After a motor or an encoder is changed, a fitter sets a robot's joints back to zero by eye. He lines up a mark on one link with a line, or a second mark, on the next.

- One design serves six places, all with a flat machined seat.
- The shortest seat is 18 mm along the joint's axis, with a shoulder at one end and a turning part 2 mm beyond the other. The narrowest is 32 mm across it. Nothing may stand more than 14 mm above the seat.
- The opposite line is 1 mm wide. It may lie on either side of the mark. At the tool flange it lies 5 mm lower than the mark's seat.
- Alignment must be readable to 0.5 mm; the largest radius is about 207 mm, and the smallest, that of the tool flange's line, 73 mm.
- The mark must survive coolant, grinding dust and a knock, and stay where it was set.
- 2,400 a year.

Six places and one design call for a plain block: 30 × 18 × 10 mm, milled from 6061-T6, with 2 mm corners. It fills the shortest seat from end to end, and the 0.25 mm of play round each screw lets it clear the shoulder. It stands high enough to be seen beside its neighbours.

The line is a V groove, 0.5 mm deep and 1 mm wide, as wide as the line it is compared with. It is cut into the metal, so dust and wiping don't remove it. It runs right across the 18 mm width and out at both edges, so it can be read against a line on either side. Half a millimetre at 207 mm radius is 0.14°, and at 73 mm it is 0.39°.

At the tool flange the line lies 15 mm below the block's face, so with a groove in the face alone an eye only 2° off square would misread it by 0.5 mm, and nothing would show it. The groove therefore runs on down both long sides to the seat, 0.5 mm deep and 1 mm wide. The fitter looks at a slant from the flange's end, where he sees the face and the side at once. The eye is square when the groove and the line down the side look like one straight line. The foot of that line is only 5 mm above the flange's, so 2° there misreads by less than 0.2 mm.

Two M4 screws, 17 mm apart, keep the block from turning as a single one could. Their heads lie 1 mm below the face in 8 mm counterbores, where a passing part can't catch them.

The model, in CadQuery:

```python
"""Zero mark."""

import cadquery as cq

CLEAR = {3: 3.4, 4: 4.5, 5: 5.5, 6: 6.6, 8: 9, 10: 11, 12: 13.5, 16: 17.5}
MARK, MARK_BOLTS, MARK_SCRIBE = (30, 18, 10), [(8.5, 0), (-8.5, 0)], 0.5  # zero marks; each faces a second one, or a line on the next link


def scribe(plane, v):
    """A V-shaped profile, open upwards, with its point MARK_SCRIBE below v."""
    return cq.Workplane(plane).polyline([(0, v - MARK_SCRIBE), (1, v + 1 - MARK_SCRIBE), (-1, v + 1 - MARK_SCRIBE)]).close()


mark = (
    cq.Workplane("XY")
    .box(*MARK, centered=(True, True, False))
    .edges("|Z")
    .fillet(2)
    .faces(">Z")
    .workplane(origin=(0, 0, MARK[2]))
    .pushPoints(MARK_BOLTS)
    .cboreHole(CLEAR[4], 8, 5)
)

mark = mark.cut(scribe("XZ", MARK[2]).extrude(MARK[1], both=True))
side_line = scribe("XY", MARK[1] / 2).extrude(MARK[2] + 1, both=True)
for angle in (0, 180):  # the line runs on down both long sides, to show when the eye is square
    mark = mark.cut(side_line.rotate((0, 0, 0), (0, 0, 1), angle))

result = mark
```
